A two-port RJ45 jack needs a metal screen that links the plug's shell to both the board's earth and the rack panel. Quantity: 600,000 a year.

Coordinates start at the jack's middle, front face and board top. The plastic body is 31.1 wide, 13.4 high and runs from y = 0.2 to 15.4; it enters the screen from behind. Its ports, 11.9 x 6.8 with latch slots above, are at x = ±7.94 with floors at z = 2.7. The body has side pockets for springs at z = 6.1. Plug shells are about 11.7 wide.

The 1.6 board has earth holes of 1.9 at x = -15.65, y = 10.8 and x = 15.65, y = 13.6. Tracks leave under the rear, so keep off the board there. The panel's bare steel back is at y = 1.5, from z = 14.1 to 26. The next jack sits 31.76 along, so the screen may be at most 31.7 wide.

Everything here must be thin and springy, so I use 0.2 mm phosphor bronze, nickel plated, from a progressive die. Wrapped round the body it is 31.5 mm wide, which leaves 0.26 mm to the next jack.

Two springs a port are bent in from the face. They stand about 0.4 mm inside the port's walls, so a plug's shell has to push them aside. They are 2.4 mm wide and lie in the body's pockets.

For the panel, a finger 3 mm wide and 6.5 mm long is cut from the roof and bent up against the steel. It needs no extra piece. The model shows it as it sits, bent through 95°, where it would only touch. The die must bend it 5° further, to 100°, so that the panel pushes its tip back by about 0.6 mm and it presses with about 1 N.

The rear is a flap that folds down once the body is in. Two side lugs, 3 mm high, are crimped over it. The flap ends 1.2 mm above the board, clear of the tracks. Two pins, 1.6 mm wide and 3 mm long, pass through the board for soldering.

The model, in FreeCAD:

```python
"""Jack shield. The rear flap and the lugs stand out straight until the shield is on its housing."""

import FreeCAD as App
import Part
from FreeCAD import Vector
from math import cos, radians, sin, tan

T = 1.5  # thickness of the front plate, which is the rack panel; its back is at y = T
PORT_PITCH = 15.88
PORTS = [-PORT_PITCH / 2, PORT_PITCH / 2]
TAIL_L = 3
PORT_W, PORT_H, PORT_Z = 11.9, 6.8, 2.7
LATCH_W, LATCH_H, KEY_W = 6.3, 8.4, 4.06
JACK_W, JACK_H = 31.5, 13.6
JACK_D = 15.6
SHIELD_T, SHIELD_R, SPRING_R, SHIELD_GAP = 0.2, 0.6, 0.4, 0.1
SHIELD_BEND = SHIELD_R + SHIELD_T
SPRING_W = 2.4
SPRING_Z = PORT_Z + PORT_H / 2
SPRING_SLIT = 0.3
SPRING_LINE = [(7, SHIELD_T / 2), (6.1, SHIELD_T / 2), (5.6, 5.4), (6, 6)]  # from the port's middle
FLAP_Z = 1.2  # the rear flap ends clear of the tracks
PIN_W, SHIELD_PINS = 1.6, [(-1, 10.8), (1, 13.6)]  # side and depth of the earth pins
LUG_L, LUG_Z0, LUG_Z1 = 2.5, 2.5, 5.5  # lugs that are crimped over the rear flap
FINGER_W, FINGER_L, FINGER_CUT = 3, 6.5, 7.5  # earth finger, which presses on the front plate's bare back
FINGER_ANGLE = 95  # degrees as it sits; the die bends it 5 further, so that it presses


def bent(corners, width, t, r):
    """Bent strip, from the corners of its middle line along one edge and the vector across its width."""
    middle = r + t / 2
    normal = Vector(width).normalize()
    edges = []
    # Up the left side of the line, then back along the other side
    for run in (corners, corners[::-1]):
        dirs = [(b - a).normalize() for a, b in zip(run, run[1:])]
        offsets = [normal.cross(d) * (t / 2) for d in dirs]
        start, end = run[0] + offsets[0], run[-1] + offsets[-1]
        edges.append(Part.LineSegment(run[0] - offsets[0], start).toShape())
        for j, p in enumerate(run[1:-1]):
            d0, d1 = dirs[j], dirs[j + 1]
            half = d0.getAngle(d1) / 2
            inward = (d1 - d0).normalize()
            radius = middle - t / 2 if d0.cross(d1).dot(normal) > 0 else middle + t / 2
            a = p - d0 * (middle * tan(half)) + offsets[j]
            b = p + d1 * (middle * tan(half)) + offsets[j + 1]
            m = p + inward * (middle / cos(half) - radius)
            edges.append(Part.LineSegment(start, a).toShape())
            edges.append(Part.Arc(a, m, b).toShape())
            start = b
        edges.append(Part.LineSegment(start, end).toShape())
    return Part.Face(Part.Wire(edges)).extrude(width)


def shield_pins():
    return [(s * (JACK_W - SHIELD_T) / 2, y) for s, y in SHIELD_PINS]


def lug_line():
    side, back = (JACK_W - SHIELD_T) / 2, JACK_D + SHIELD_T / 2
    return [
        Vector(side, JACK_D - SHIELD_BEND - SHIELD_T, LUG_Z0),
        Vector(side, back, LUG_Z0),
        Vector(side - LUG_L, back, LUG_Z0),
    ]


def finger_line():
    """Root, corner and tip of the earth finger; its tip lies on the front plate's back."""
    a, top = radians(FINGER_ANGLE), JACK_H - SHIELD_T / 2
    tip = T + SHIELD_T / 2 * sin(a)
    corner = tip - FINGER_L * cos(a)
    x = -FINGER_W / 2
    return [
        Vector(x, corner - SHIELD_BEND - SHIELD_T, top),
        Vector(x, corner, top),
        Vector(x, tip, top + FINGER_L * sin(a)),
    ]


def opening(x, z, w, h):
    """Cutter through the face, centred on x and z."""
    return Part.makeBox(w, corner, h, Vector(x - w / 2, 0, z - h / 2))


t, r = SHIELD_T, SHIELD_R
top, side, corner = JACK_H - t / 2, (JACK_W - t) / 2, SHIELD_BEND + t
below = JACK_H - corner

# Roof, with the top of the face and the rear flap
x = JACK_W / 2 - corner
roof_line = [(t / 2, below), (t / 2, top), (JACK_D - t / 2, top), (JACK_D - t / 2, FLAP_Z)]
shield = bent([Vector(-x, y, z) for y, z in roof_line], Vector(2 * x, 0, 0), t, r)

# Sides
side_line = [(-side, 0), (-side, top), (side, top), (side, 0)]
shield = shield.fuse(
    bent([Vector(x, corner, z) for x, z in side_line], Vector(0, JACK_D - 2 * corner, 0), t, r)
)
for x, y in shield_pins():
    shield = shield.fuse(Part.makeBox(t, PIN_W, TAIL_L, Vector(x - t / 2, y - PIN_W / 2, -TAIL_L)))

lug = bent(lug_line(), Vector(0, 0, LUG_Z1 - LUG_Z0), t, SPRING_R)
shield = shield.fuse(lug).fuse(lug.mirror(Vector(0, 0, 0), Vector(1, 0, 0)))

# Earth finger, cut from the roof and bent up
root = finger_line()[0]
slot_w = FINGER_W + 2 * SPRING_SLIT
shield = shield.cut(Part.makeBox(slot_w, FINGER_CUT, t, Vector(-slot_w / 2, root.y, JACK_H - t)))
shield = shield.fuse(bent(finger_line(), Vector(FINGER_W, 0, 0), t, r))

# Face, with an opening and two springs for each port
shield = shield.fuse(Part.makeBox(JACK_W, t, below, Vector(-JACK_W / 2, 0, 0)))
for port in PORTS:
    for w, h in ((PORT_W, PORT_H), (LATCH_W, LATCH_H), (KEY_W, JACK_H)):
        shield = shield.cut(opening(port, PORT_Z + h / 2, w + 2 * SHIELD_GAP, h + 2 * SHIELD_GAP))
    shield = shield.cut(opening(port, SPRING_Z, 2 * SPRING_LINE[0][0], SPRING_W + 2 * SPRING_SLIT))
    for s in (-1, 1):
        spring_line = [Vector(port + s * x, y, SPRING_Z - SPRING_W / 2) for x, y in SPRING_LINE]
        shield = shield.fuse(bent(spring_line, Vector(0, 0, SPRING_W), t, SPRING_R))

result = shield.removeSplitter()
Part.show(result)
```
